The mains inlet, fan and signal socket of a benchtop robot need a panel behind the opening in the base's rear wall. The opening is 350 mm wide and 70 high, starting at the base's lower rim; the ceiling inside is 78 above the rim. The panel must come down together with the bottom panel that carries the electronics.

Datum: middle of the panel's outer face at the rim, x to the robot's right, z up, mm.

- Bottom panel: M4 screws from below at x 0 and ±165, 11 inward
- Mains inlet: body 27.4 x 47.4 at (110, 38), M3 bolts 40 apart, level
- Fan: 60 square, inside, at (−66, 38), M3 holes on a 50 square
- 37-pin D socket, mounted from behind, at (−137, 40)
- M4 earth stud at (158, 38)

Plugging in pushes with up to 50 N at about 40 up. Fingers must not reach the fan. 400 a year.

One bend solves the mounting. An upright sheet, 364 x 75 mm, covers the opening by 7 mm at each side and 5 mm at the top, and an 18 mm foot turns inward onto the bottom panel. Three 5.4 mm holes in the foot take M4 clinch nuts for the screws from below, so nothing holds the panel to the base wall.

I use 1.21 mm galvanised steel, laser-cut. A push of 50 N at 40 mm bends the sheet at the foot: 2,000 N·mm / (364 x 1.21² / 6) = 23 MPa if the full width shares it. Bare zinc also gives the pressed-in earth stud a good contact.

The fan's grille is cut straight into the sheet: eight slots, 4 mm wide and 6 mm from centre to centre, within a 56 mm circle. Six slots of 6 mm would stop a whole finger, but not its tip: ISO 13857 asks for 10 mm between a slot of that width and the danger, and with the wheel right behind the 1.21 mm sheet they would be up to 9 mm short. For 4 mm slots 2 mm is enough, and 2 mm spacers between sheet and fan, on M3 x 25 screws, give that distance. The price is air: 1,440 mm² is open, 11% less than with the wider slots. The inlet has a 28 x 48 mm opening, and the D socket has a cut-out with 3.2 mm screw holes 63.5 mm apart.

The model, in CadQuery:

```python
"""Rear panel."""

import math
import cadquery as cq

SHEET = 1.21
BEND = 2 * SHEET
CLEARANCE = {3: 3.4, 4: 4.5, 5: 5.5, 6: 6.6}
CLINCH_HOLE = {3: 4.2, 4: 5.4}
GRILLE_SLOT, GRILLE_PITCH = 4, 6  # keeps fingertips from the fan, which stands on 2 mm spacers
REAR_Y, REAR_W, REAR_H, REAR_FOOT, REAR_SCREWS = -9.5, 364, 75, 18, [(x, -20.5) for x in (-165, 0, 165)]
INLET_AT, INLET_CUT, INLET_BOLTS = (110, 38), (28, 48), 40
FAN_AT = (-66, 38)
FAN_BOLTS = 50
IO_SOCKET_AT, EARTH_AT = (-137, 40), (158, 38)
D_SUB = {9: (30.8, 25, 16.9), 25: (53, 47, 39), 37: (69.3, 63.5, 55.4)}  # flange, screw centres and shell to IEC 60807-3
D_SUB_ROOM, D_SUB_CUT_H = 3.4, 11.4  # the standard's cut-outs for mounting from behind: 20.5, 42.5 and 59.1 wide
SIDES = (-1, 1)


def grid(a, b):
    """The four corners of an a x b rectangle."""
    return [(i * a / 2, j * b / 2) for i in SIDES for j in SIDES]


def shifted(points, by):
    return [(x + by[0], y + by[1]) for x, y in points]


def across(size, about=0):
    return about - size / 2, about + size / 2


def d_outline(width, height):
    """The D of a D-subminiature shell."""
    return cq.Sketch().trapezoid(width + 1, height, 80, angle=180).vertices().fillet(2).reset()


wall = cq.Workplane("XZ")
foot = cq.Workplane("XY")

panel = (
    cq.Workplane("YZ")
    .moveTo(-REAR_FOOT, 0)
    .lineTo(-BEND, 0)
    .tangentArcPoint((0, BEND), relative=False)
    .lineTo(0, REAR_H)
    .lineTo(-SHEET, REAR_H)
    .lineTo(-SHEET, BEND)
    .tangentArcPoint((-BEND, SHEET), relative=False)
    .lineTo(-REAR_FOOT, SHEET)
    .close()
    .extrude(REAR_W / 2, both=True)
)

_, centres, shell = D_SUB[37]
panel = (
    panel.copyWorkplane(wall)
    .pushPoints([IO_SOCKET_AT])
    .placeSketch(d_outline(shell + D_SUB_ROOM, D_SUB_CUT_H))
    .cutBlind(SHEET)
    .copyWorkplane(wall)
    .pushPoints(shifted([(x, 0) for x in across(centres)], IO_SOCKET_AT))
    .circle(3.2 / 2)
    .cutBlind(SHEET)
)

panel = (
    panel.copyWorkplane(wall)
    .pushPoints([INLET_AT])
    .placeSketch(cq.Sketch().rect(*INLET_CUT).vertices().fillet(1).reset())
    .cutBlind(SHEET)
    .copyWorkplane(wall)
    .pushPoints(shifted([(x, 0) for x in across(INLET_BOLTS)], INLET_AT) + shifted(grid(FAN_BOLTS, FAN_BOLTS), FAN_AT))
    .circle(CLEARANCE[3] / 2)
    .cutBlind(SHEET)
    .copyWorkplane(wall)
    .pushPoints([EARTH_AT])
    .circle(4 / 2)
    .cutBlind(SHEET)
)

for x in range(-21, 22, GRILLE_PITCH):  # fan grille
    panel = (
        panel.copyWorkplane(wall)
        .pushPoints([(FAN_AT[0] + x, FAN_AT[1])])
        .slot2D(2 * math.sqrt(27**2 - x**2), GRILLE_SLOT, 90)
        .cutBlind(SHEET)
    )

panel = (
    panel.copyWorkplane(foot)
    .pushPoints([(x, y - REAR_Y) for x, y in REAR_SCREWS])
    .circle(CLINCH_HOLE[4] / 2)
    .cutBlind(SHEET)
)

result = panel
```
